We need 450,000 contacts a year for a plug that grips a board edge 1.6 mm thick, nine in each plug at 2.54 mm pitch. Each carries 1 A at most and should press on both faces of the board with 1 to 2 N.

It sits in a plastic cell 1.4 mm wide and 3.9 mm high. The board enters through a slot 1.8 mm high, and its edge stops 3.6 to 4.6 mm from the cell's floor, depending on the cell. The tips must not be stubbed by the board as it comes in.

Behind the floor a slot 0.6 × 1.6 mm leads through 1.4 to 2.4 mm of plastic to a circuit board 1 mm thick with 1.3 mm holes, where the contact is soldered. It must hold in the plastic before soldering. The plug is mated live, in air of 40 °C and more.

A fork blanked flat from 0.6 mm phosphor bronze fits the narrow cell edgewise and needs no bending, which suits a fast progressive die. Gold over nickel keeps the contact points clean.

Two tines, 8 mm long, taper from 0.7 to 0.5 mm. Their rounded nibs stand 1.2 mm apart, so the 1.6 mm board bends each by 0.2 mm. With a mean height of 0.6 mm the force is 115,000 × 0.6 × 0.6³ × 0.2 / (4 × 8³) = 1.5 N. The root sees about 240 MPa, well within spring-hard bronze.

The tips open to 2.3 mm, wider than the 1.8 mm slot, so the plastic between the cells guides the board past them and it can't stub them. The nibs touch 8.9 mm from the cell's floor, which gives 4.3 to 5.3 mm of wipe.

Barbs on the shank are 0.1 mm proud on each side and bite into the plastic. The 0.9 mm tail passes the thickest wall and the board and still stands out 0.6 mm for solder.

The part in CadQuery (millimetres):

```python
"""Contact."""

import cadquery as cq

CONTACT_THICK, FORK_GAP, TINE_ROOT, TINE_TIP, TINE_LONG, NIB_GAP, NIB_RAMP = 0.6, 2.1, 0.7, 0.5, 8, 1.05, 1
TIP_GAP = 2.3  # wider than the slot, so that the tips lie behind the plastic
YOKE, SHANK, SHANK_LONG, BARB, TAIL, TAIL_LONG = 0.9, 1.6, 1.3, 0.1, 0.9, 2.7


def plate(corners):
    """A plate through corners (x, y) or (x, y, radius)."""
    body = cq.Workplane("XY").polyline([c[:2] for c in corners]).close().extrude(CONTACT_THICK)
    for x, y, radius in [c for c in corners if len(c) == 3]:
        corner = cq.selectors.NearestToPointSelector((x, y, CONTACT_THICK / 2))
        body = body.edges("|Z").edges(corner).fillet(radius)
    return body


def make_contact():
    """A fork whose two nibs pinch the card; x = 0 seats on the cell's floor, and barbs bite into it."""
    touch, inner, tip, shank = YOKE + TINE_LONG, FORK_GAP / 2, TIP_GAP / 2, SHANK / 2
    stem = [(-SHANK_LONG - TAIL_LONG, TAIL / 2, 0.3), (-SHANK_LONG, TAIL / 2), (-SHANK_LONG, shank - BARB),
            (-SHANK_LONG / 2, shank + BARB), (-SHANK_LONG / 2, shank), (0, shank)]
    tine = [(0, inner + TINE_ROOT, 0.3), (touch - NIB_RAMP, inner + TINE_TIP), (touch + NIB_RAMP, tip + TINE_TIP, 0.3), (touch + NIB_RAMP, tip),
            (touch, NIB_GAP / 2, 0.5), (touch - NIB_RAMP, inner), (YOKE, inner, 0.8)]
    return plate(stem + tine + [(x, -y, *radius) for x, y, *radius in (stem + tine)[::-1]])


result = make_contact()
```
